We need the outer body of a small toy robot. Dimensions in mm from the floor on the body's axis; x left, y back, z up.

- Base: step of radius 33.45, 1.5 deep below z 13, with a 2.7 wide key at the back. Pillars at (±25.3, 4.8) have 4.9 nests with floors at z 48.8; 2 mm thread-forming screws rise 6.6 above them.
- Button cap: 41.2 body, 44.6 flange whose top rests at z 58.6; it sinks 1.6.
- Eye rings: 12.2 across at x ±11, z 43.6, fitted from inside.
- USB-C socket: 8.94 × 3.2, mouth at y 29.6, centre z 52.6. Plug bodies reach 12.35 × 6.5.
- Inner frame: a shutter, 8.94 wide and 1 thick, stands under the USB-C socket and closes the gap there. Its outer face is at y 29.6, its top at z 50.8.
- Power slider: 31° right of the back, z 52.9. Flange 11 × 8 × 1, outer face 29.15 from the axis; knob 4 × 3; travel 2. A 15.3 × 6.7 × 1.2 plate closes its track.
- Main board: radius 28, z 50 to 51; at the back a 14 wide tongue reaches y 28.4.

It comes down over everything last. Volume: 20,000 a year.

Everything enters from below, so the shell is one open-bottomed cup in white ABS. It is injection moulded, with a 1.8 mm wall that tapers 3.3° a side and so draws easily.

The opening for the cap is 41.8 mm, 0.3 mm clear all round. Its collar reaches down to z 58.6 and traps the flange on a face 1.1 mm wide.

Two slides form the side openings. One draws forwards and makes both eye holes, 12.4 mm across. The other draws backwards and makes the port's recess and the slider's slot; the slot is cut askew to its track so that it needs no third slide.

The recess measures 13.2 × 7.3 mm, about 0.4 mm clear of the largest plug a side. Its floor is notched from below, so the socket can pass as the shell is lowered.

A 1.4 mm lip centres the foot in the base. Two 4.6 mm bosses, each tied to the wall by a rib, take the screws.

The model, in CadQuery:

```python
"""Shell."""

from math import cos, hypot, radians, sin, tan
import cadquery as cq

DRAFT = 0.6
LEAD = 0.3  # lead-in of bores, seats and spigots
PLAY = 0.15  # a side, between mouldings
PILOT_D = 1.6
BOSS_D = 4.6
RIM_R = 35
SEAM_Z = 13
PILLAR_SPOTS = [(25.3, 4.8), (-25.3, 4.8)]
PILLAR_TOP = 49.6
PILLAR_NEST = 0.8
KEY_W = 3  # clocks the shell on the base
FOOT_R, TAPER, TOP_Z, SHOULDER_FILLET = 34.2, 3.3, 61.7, 3.6
SHELL_WALL, LIP_T, LIP_H = 1.8, 0.9, 1.4
COLLAR_Z, COLLAR_T = 58.6, 1.4
PORT = (13.2, 7.3)  # a closed recess for a USB-C plug's body of 12.35 x 6.5
PORT_FLOOR, PORT_PLAY, PORT_FLARE = 1.2, 0.2, 0.7  # its floor is notched from below for the socket
INNER_FLAT_Z = 48.2  # where the flats behind the port and the slider begin
TRACK_R, TRACK_RIB, TRACK_PLAY, TRACK_OVERRUN = 29.4, 2.2, 0.25, 0.2
CAP_R = 20.6
CAP_GAP = 0.3
EYE_X = 11
EYE_Z = 43.6
EYE_D = 12.4
BOARD_T = 1
BOARD_Z = 50
USB_R, USB_W, USB_H, USB_MOUTH = 26.2, 8.94, 3.2, 3.4
SWITCH_BEARING = -149
SWITCH_TRAVEL = 2
LEVER_Z = 1.9
SLIDER_FLANGE = (11, 8, 1)
SLIDER_KNOB = (4, 3)
KEEPER_W = 15.3
KEEPER_H = 6.7
KEEPER_T = 1.2
BOARD_TOP = BOARD_Z + BOARD_T
SHELL_BOSS_Z = PILLAR_TOP - PILLAR_NEST
BORE_R = FOOT_R - SHELL_WALL
PORT_Y = USB_R + USB_MOUTH + PORT_PLAY
SLIDER_R, SLIDER_Z = TRACK_R - TRACK_PLAY - SLIDER_FLANGE[2], BOARD_TOP + LEVER_Z
TRACK_L = SLIDER_FLANGE[0] + SWITCH_TRAVEL + 2 * TRACK_OVERRUN
KEEPER_R, KEEPER_Z = SLIDER_R - PLAY, BOARD_TOP + LEAD


def lean_out(height):
    return abs(height) * tan(radians(DRAFT))


def wall_r(z, out=0):
    return FOOT_R + out - (z - SEAM_Z) * tan(radians(TAPER))


def round_the_axis(bearing, r, z):
    """A place whose -y points outward."""
    return cq.Location((0, 0, 0), (0, 0, 1), bearing) * cq.Location((0, -r, z))


def turned(*points):
    """A body of revolution about z, from (r, z) corners."""
    return cq.Workplane("XZ").polyline(points).close().revolve(360, (0, 0, 0), (0, 1, 0))


def peg(d, tip, root, lead=0):
    """A drafted boss or core pin, d across at its tip."""
    nose = [(d / 2 - lead, tip), (d / 2, tip + (lead if root > tip else -lead))] if lead else [(d / 2, tip)]
    return turned((0, tip), *nose, (d / 2 + lean_out(root - tip), root), (0, root))


def bore(d, floor, mouth, lead=LEAD):
    """A hole, d across at its floor, with a lead-in at its mouth."""
    r = d / 2 + lean_out(mouth - floor)
    return turned((0, floor), (d / 2, floor), (r, mouth - (lead if mouth > floor else -lead)), (r + lead, mouth), (0, mouth))


def pilot(floor, mouth):
    """The cored hole of a thread-forming screw."""
    return bore(PILOT_D - 2 * lean_out(mouth - floor), floor, mouth)


def blade(length, width, tip, root, lead=0):
    """A drafted rib or pocket, length along x and width along y at its tip."""
    grow = lean_out(root - tip)
    rib = (
        cq.Workplane("XY", origin=(0, 0, tip))
        .rect(length, width)
        .workplane(offset=root - tip)
        .rect(length + 2 * grow, width + 2 * grow)
        .loft(ruled=True)
    )
    if lead:
        rib = rib.faces(">Z" if tip > root else "<Z").edges("|X").chamfer(lead)
    return rib


def rounded(length, width, corner):
    return cq.Sketch().rect(length, width).vertices().fillet(corner)


def shell_body(inset, bottom):
    """The shell's outer shape, or the room inset from it."""
    top = TOP_Z - inset
    body = turned((0, bottom), (wall_r(bottom, -inset), bottom), (wall_r(top, -inset), top), (0, top))
    return body.faces(">Z").edges().fillet(SHOULDER_FILLET - inset)


def shell_windows():
    """The prisms of the eye holes, the charging port's recess and the slider's slot, reaching far out."""
    eyes = (
        cq.Workplane("XZ", origin=(0, -CAP_R, 0))
        .pushPoints([(EYE_X, EYE_Z), (-EYE_X, EYE_Z)])
        .circle(EYE_D / 2)
        .extrude(RIM_R)
    )
    grow = lean_out(RIM_R)
    port = (
        cq.Workplane("XZ", origin=(0, PORT_Y, BOARD_TOP + USB_H / 2))
        .placeSketch(
            rounded(*PORT, 2),
            rounded(PORT[0] + 2 * grow, PORT[1] + 2 * grow, 2 + grow).moved(cq.Location((0, 0, -RIM_R))),
        )
        .loft(ruled=True)
    )
    # The slot draws with the port, askew to the track, and clears the knob's whole run.
    skew, outside = radians(180 + SWITCH_BEARING), wall_r(SLIDER_Z)
    run = SLIDER_KNOB[0] + TRACK_L - SLIDER_FLANGE[0]
    beyond_track = cq.Workplane("XZ").rect(4 * RIM_R, 4 * RIM_R).extrude(2 * RIM_R)
    slot = (
        cq.Workplane("XZ", origin=(-(TRACK_R + outside) / 2 * sin(skew), CAP_R, SLIDER_Z))
        .rect(run * cos(skew) + (outside - TRACK_R) * sin(skew), SLIDER_KNOB[1] + 2 * PLAY)
        .extrude(-RIM_R)
        .edges("|Y")
        .fillet(0.6)
        .intersect(beyond_track.val().moved(round_the_axis(SWITCH_BEARING, TRACK_R - PLAY, 0)))
    )
    return eyes, port, slot


def shell_fittings():
    """The flats inside the wall behind the port and the slider, and the ribs at the ends of the slider's track."""
    root, depth = TOP_Z - SHELL_WALL / 2, 2 * SHOULDER_FILLET
    fittings = blade(2 * PORT[0], depth, INNER_FLAT_Z, root, lead=2 * LEAD).translate((0, PORT_Y - PORT_FLOOR + depth / 2, 0))
    flat = blade(TRACK_L + 2 * TRACK_RIB, depth, INNER_FLAT_Z, root)
    fittings = fittings.union(flat.val().moved(round_the_axis(SWITCH_BEARING, TRACK_R + depth / 2, 0)))
    rib = blade(TRACK_RIB, depth, KEEPER_Z, root)
    place = round_the_axis(SWITCH_BEARING, KEEPER_R - KEEPER_T + depth / 2, 0)
    for side in (-1, 1):
        fittings = fittings.union(rib.val().moved(place * cq.Location((side * (TRACK_L + TRACK_RIB) / 2, 0, 0))))
    # the keeper's rebate
    rebate = blade(KEEPER_W + PLAY, depth, KEEPER_Z + KEEPER_H, KEEPER_Z)
    fittings = fittings.cut(rebate.val().moved(round_the_axis(SWITCH_BEARING, KEEPER_R - lean_out(KEEPER_H) - depth / 2, 0)))
    return fittings.intersect(shell_body(SHELL_WALL / 2, SEAM_Z))


def port_notch():
    """The way of the USB-C socket and the frame's shutter up into the recess's floor, flared below the sill."""
    half, top, sill = USB_W / 2 + PORT_PLAY, BOARD_TOP + USB_H + PORT_PLAY, INNER_FLAT_Z + PORT_FLARE
    side = [(half, top), (half + lean_out(top - sill), sill), (half + PORT_FLARE, INNER_FLAT_Z)]
    return (
        cq.Workplane("XZ", origin=(0, PORT_Y + PLAY / 2, 0))
        .polyline(side + [(-x, z) for x, z in reversed(side)])
        .close()
        .extrude(2 * PORT_FLOOR)
        .edges("|Y and >Z")
        .fillet(1.3)
    )


under_top, hole_r = TOP_Z - SHELL_WALL, CAP_R + CAP_GAP
shell = shell_body(0, SEAM_Z).cut(shell_body(SHELL_WALL, SEAM_Z))
# lip, with its keyway
shell = shell.union(
    turned(
        (BORE_R, SEAM_Z),
        (BORE_R + lean_out(LIP_H), SEAM_Z - LIP_H),
        (BORE_R + LIP_T - LEAD, SEAM_Z - LIP_H),
        (BORE_R + LIP_T, SEAM_Z - LIP_H + LEAD),
        (BORE_R + LIP_T, SEAM_Z),
    )
)
shell = shell.cut(
    cq.Workplane("XY")
    .box(KEY_W, 4 * LIP_T, LIP_H, centered=(True, True, False))
    .translate((0, BORE_R, SEAM_Z - LIP_H))
)
# collar that guides the cap
shell = shell.union(peg(2 * (hole_r + COLLAR_T), COLLAR_Z, under_top))
shell = shell.cut(
    turned(
        (0, COLLAR_Z),
        (hole_r + LEAD, COLLAR_Z),
        (hole_r, COLLAR_Z + LEAD),
        (hole_r + lean_out(TOP_Z - COLLAR_Z), TOP_Z),
        (0, TOP_Z),
    )
)
# screw bosses, each tied to the wall
for x, y in PILLAR_SPOTS:
    spot = cq.Location(cq.Plane(origin=(x, y, 0), xDir=(x, y, 0), normal=(0, 0, 1)))
    tie = wall_r(under_top, -SHELL_WALL / 2) - hypot(x, y)
    shell = (
        shell.union(peg(BOSS_D, SHELL_BOSS_Z, under_top, LEAD).val().moved(spot))
        .union(blade(tie, LIP_T, BOARD_TOP + LEAD, under_top + LEAD).val().moved(spot * cq.Location((tie / 2, 0, 0))))
        .cut(pilot(under_top - LEAD, SHELL_BOSS_Z).val().moved(spot))
    )
shell = shell.union(shell_fittings())
for window in (*shell_windows(), port_notch()):
    shell = shell.cut(window)

result = shell
```
